The encoder on our servo motor plugs onto the shaft through a polymer disc. This is the shaft's half of that coupling; 20,000 a year.

Datum is the end of the shaft's stub: 8.02 mm in diameter, 4.5 mm long, with a flat 0.5 mm deep along its top. The disc begins 1.2 mm beyond it, give or take 0.6 mm, and is 4 mm thick. Two opposite slots in the disc lie level, 90° from the flat. Seen from the encoder, the right one grips a key 2.5 mm wide, the left one a key 5.5 mm wide, both with sprung jaws. The encoder's own half begins 5.5 mm beyond the stub, but its two lugs, above and below the axis, reach back through the disc to 1.1 mm from the stub, give or take the same 0.6 mm.

Everything must pass through a 24 mm hole. Torque stays under 0.25 Nm, but any play becomes an angle error. The encoder side is plugged in blind and may be exchanged in service, at up to about 110 °C.

Play is the enemy here, so the hub is pressed on: an 8 mm bore on the 8.02 mm stub, with a flat that fixes its angle. A cone at the bore's entry starts it straight.

Sintered steel gives the round blank cheaply at this volume. The flatted bore is then broached and the two lugs are milled, because their widths and their angle to the flat decide the encoder's reading.

The hub is 22 mm across, 1 mm clear all round in the hole, and 4.5 mm thick, the full length of the stub. The lugs are 2.5 and 5.5 mm wide, so the disc goes on one way only. They stand at the rim, from 8.5 mm radius outward, where a given error in width makes the smallest angle.

They are 4.4 mm high. Across the 1.2 mm gap they enter the disc by 3.2 mm, and never less than 2.6 mm, yet stay clear of the encoder's half. Their tips are bevelled by 0.6 mm for blind plugging.

The part in CadQuery (millimetres):

```python
"""Coupling hub.

z = 0 is its face toward the motor, where the stub enters; the stub's end is at z = 4.5.
The encoder lies along +z, and the flat is toward +y.
"""

import cadquery as cq

STUB_D = 8
FLAT = 0.5  # depth of the flat on the stub and in the bore
COUPLING_D = 22
COUPLING_HUB = 4.5
MOTOR_LUGS = (2.5, 5.5)
LUG_FROM, LUG_HEIGHT, LUG_LEAD = 8.5, 4.4, 0.6


def flatted_bore(d, depth):
    flat = cq.Workplane("XY").center(0, d / 2).rect(2 * d, 2 * FLAT).extrude(depth)
    return cq.Workplane("XY").circle(d / 2).extrude(depth).cut(flat)


bore = STUB_D
lugs = MOTOR_LUGS
width = COUPLING_D + 2

top = COUPLING_HUB + LUG_HEIGHT
hub = cq.Workplane("XY").rect(COUPLING_D + 2, width).extrude(COUPLING_HUB)
for angle, lug in zip((0, 180), lugs):
    side = [(lug / 2, COUPLING_HUB), (lug / 2, top - LUG_LEAD), (lug / 2 - LUG_LEAD, top)]
    hub = hub.union(
        cq.Workplane("YZ")
        .workplane(offset=LUG_FROM)
        .polyline(side + [(-y, z) for y, z in side[::-1]])
        .close()
        .extrude(COUPLING_D / 2)
        .rotate((0, 0, 0), (0, 0, 1), angle)
    )
hub = hub.intersect(cq.Workplane("XY").circle(COUPLING_D / 2).extrude(top))
hub = hub.cut(flatted_bore(bore, COUPLING_HUB))

lead_in = (
    cq.Workplane("XZ")
    .polyline([(0, 0), (bore / 2 + 0.3, 0), (bore / 2 - FLAT - 0.1, FLAT + 0.4), (0, FLAT + 0.4)])
    .close()
    .revolve(360, (0, 0, 0), (0, 1, 0))
)
hub = hub.cut(lead_in)

result = hub
```
